Please design the plate that closes the bottom of an oil-filled spur gearbox and carries its 500 W motor, which hangs below. Origin is the motor's axis on the gearbox's lower face.

The motor has a 60 mm square flange, a 50 mm pilot 3 mm high with an O-ring round it, and four M5 screws on a 70 mm circle at 45°, which reach 5 mm beyond the flange. Its pinion, 22 mm across, must pass through. The pinion's teeth run from 19 to 31 mm above the motor's face, and must cover those of a wheel, 10 to 18 mm above the gearbox face. Peak torque is 4 N m.

The gearbox face is flat from x = −46 to 68 and y = −83 to 55. It has M5 threads at x = ±36, y = −64 and 40, and 4 mm locating pins at x = ±38, y = −8: a round one at −38 and a diamond pin at 38. Its opening is 68 mm wide round (0, −40), and joins one of 30 mm round the origin, for the pinion. Oil must be drainable. 300 a year.

The motor screws decide the material. They engage only 5 mm, which shears about π × 5 × 0.75 × 5 = 59 mm² of thread. C45 holds some 19 kN there, more than the 14 kN that breaks a strong M5. Cast aluminium would strip at about 9 kN.

The plate is milled, 88 by 128 mm and 10 mm thick. This puts the pinion's teeth at the right height and leaves room for blind motor threads, so no oil creeps out along the screws. A 4 mm deep pilot bore centres the motor, and a 30 mm hole lets the pinion through.

Two reamed holes on the pins set the gear centres, and the four M5 only clamp. Round the gearbox opening more than 5 mm of flat face remains for sealant. An M6 drain sits at (0, −62), under the large gear. The outside is painted.

The part in CadQuery (millimetres):

```python
"""J4 motor plate.

It is drawn where it sits in the arm: the motor's axis is at x = 134, y = 70, and the gearbox's lower face at z = 90.
"""

import math
import cadquery as cq

LEAD = 0.5  # lead-in chamfers
DRILL_POINT = math.tan(math.radians(20))
PITCH = {5: 0.8}
CORE_DRILL = {5: 4.2}
CLEAR = {5: 5.5}

SERVO_60_PILOT, SERVO_60_CIRCLE, SERVO_60_SCREW = 50, 70, 5
J4_PINION_TEETH, J4_WHEEL_TEETH = 20, 60
J4_SHAFT = (134, 30)
J4_MOTOR = (J4_SHAFT[0], J4_SHAFT[1] + (J4_PINION_TEETH + J4_WHEEL_TEETH) / 2)
GEARBOX_FOOT = 90
J4_PLATE_BOLTS = [(x, y) for x in (98, 170) for y in (6, 110)]
J4_PLATE_DOWELS = [(96, 62), (172, 62)]
J4_MOTOR_FACE = GEARBOX_FOOT - 10
J4_DRAIN = (J4_SHAFT[0], 8)


def tapped_hole(d, depth):
    """A blind tapped hole, going up from z = 0."""
    r, core = d / 2, CORE_DRILL[d] / 2
    end = depth + 2 * PITCH[d]
    return (
        cq.Workplane("XZ")
        .polyline([(0, 0), (r, 0), (r, depth), (core, depth), (core, end), (0, end + core * DRILL_POINT)])
        .close()
        .revolve(360, (0, 0), (0, 1))
    )


def make_j4_motor_plate():
    plate = (
        cq.Workplane("XY", origin=(90, -10, J4_MOTOR_FACE))
        .box(88, 128, GEARBOX_FOOT - J4_MOTOR_FACE, centered=False)
        .edges("|Z")
        .fillet(6)
    )

    # motor pilot
    plate = (
        plate.faces("<Z")
        .workplane(origin=(*J4_MOTOR, J4_MOTOR_FACE))
        .cboreHole(30, SERVO_60_PILOT, 4)
        .faces("<Z")
        .edges(cq.selectors.RadiusNthSelector(-1))
        .chamfer(LEAD)
    )

    # motor screws
    tap = tapped_hole(SERVO_60_SCREW, 6.5)  # blind: oil lies behind
    for angle in (45, 135, 225, 315):
        x = J4_MOTOR[0] + SERVO_60_CIRCLE / 2 * math.cos(math.radians(angle))
        y = J4_MOTOR[1] + SERVO_60_CIRCLE / 2 * math.sin(math.radians(angle))
        plate = plate.cut(tap.translate((x, y, J4_MOTOR_FACE)))

    # drain, plate bolts and dowels
    return (
        plate.faces(">Z")
        .workplane(origin=(0, 0, GEARBOX_FOOT))
        .pushPoints([J4_DRAIN])
        .hole(6)
        .pushPoints(J4_PLATE_BOLTS)
        .hole(CLEAR[5])
        .pushPoints(J4_PLATE_DOWELS)
        .hole(4)
    )


result = make_j4_motor_plate()
```
